The charging socket of a mobile robot sits in a recess in its rear cover. The socket floats on rubber, so there is an open gap round it, and hands and dirt could reach the electrics. Close that gap as far as the float allows.

Datum: the inner end of the cover's opening, and its centre.

- Cover opening: 140 × 76 mm, corner radius 4 mm. Four bosses end on the datum plane at x ±50, y ±48, with pilots for 4.2 mm tapping screws.
- Socket nose: 100 × 50 mm, its mouth 13.5 mm inside the datum.
- Socket flange: 142 × 76 mm, its face 33.5 mm inside the datum.
- Float: 10 mm sideways and 6 mm up or down.

The dock's plug enters through the opening and must not catch on anything. The part must not hold the socket back within its float. Use a flame-retardant material. It is fitted from inside the cover.

The part is a cup behind the opening, with a hole in its floor for the nose. The hole is the nose plus its float on every side: 100 + 20 by 50 + 12, so 120 × 62 mm. The socket's own flange is wider, and covers the hole in every position.

The cup is 27 mm deep with a 3 mm floor. Its back ends 30 mm inside the datum, 3.5 mm short of the flange, so the two don't rub as the socket floats.

At the datum the cup is as large as the cover's opening, so no step meets the plug. Its sides lean in by 3 degrees, which also frees it from the mould. Walls are 3 mm throughout, with 1.5 mm radii inside, so the flame-retardant PC-ABS fills and cools evenly.

A 150 × 108 mm flange lies against the cover and has four 4.5 mm screw holes over the bosses. The gate is on this flange, hidden once fitted.

The model, in build123d:

```python
"""Recess liner. A cup that stands on its flange; the charging socket looks through its floor without touching it."""

from build123d import *

CLEAR = {3: 3.4, 4: 4.5, 5: 5.5, 6: 6.6, 8: 9, 10: 11}  # ISO 273 clearance holes
ON_Z = (Align.CENTER, Align.CENTER, Align.MIN)
POCKET_WALL = 3
RECESS_W, RECESS_H, RECESS_Z = 140, 76, 140
RECESS_DEEP = 27
RECESS_SCREWS = [(x, RECESS_Z + z) for x in (-50, 50) for z in (-48, 48)]
CHARGE_NOSE = (100, 50)
CHARGE_FLOAT = (10, 6)


def rounded(width, height, radius, at=(0, 0), plane=Plane.XY):
    with BuildSketch(plane) as shape:
        with Locations(at):
            RectangleRounded(width, height, radius)
    return shape.sketch


def rod(d, z0, z1, at=((0, 0),), mode=Mode.ADD):
    with Locations(*[(x, y, z0) for x, y in at]):
        Cylinder(d / 2, z1 - z0, align=ON_Z, mode=mode)


def holes(d, z0, z1, at=((0, 0),)):
    rod(d, z0, z1, at, Mode.SUBTRACT)


def block(width, length, z0, z1, at=((0, 0),), radius=1, mode=Mode.ADD):
    for spot in at:
        extrude(rounded(width, length, radius, spot, Plane.XY.offset(z0)), z1 - z0, mode=mode)


def recess_room(grow=0):
    with BuildPart() as room:
        extrude(rounded(RECESS_W + 2 * grow, RECESS_H + 2 * grow, 4 + grow), RECESS_DEEP + grow, taper=3)
        fillet(room.edges().group_by(Axis.Z)[-1], POCKET_WALL / 2 + grow)
    return room.part


with BuildPart() as liner:
    block(RECESS_W + 10, RECESS_H + 32, 0, POCKET_WALL, radius=6)
    add(recess_room(POCKET_WALL))
    fillet(liner.faces().filter_by_position(Axis.Z, POCKET_WALL, POCKET_WALL)[0].inner_wires()[0].edges(), POCKET_WALL / 2)
    add(recess_room(), mode=Mode.SUBTRACT)
    holes(CLEAR[4], 0, POCKET_WALL, [(x, z - RECESS_Z) for x, z in RECESS_SCREWS])
    block(*[size + 2 * play for size, play in zip(CHARGE_NOSE, CHARGE_FLOAT)], RECESS_DEEP, RECESS_DEEP + POCKET_WALL, radius=4, mode=Mode.SUBTRACT)

result = liner.part
```
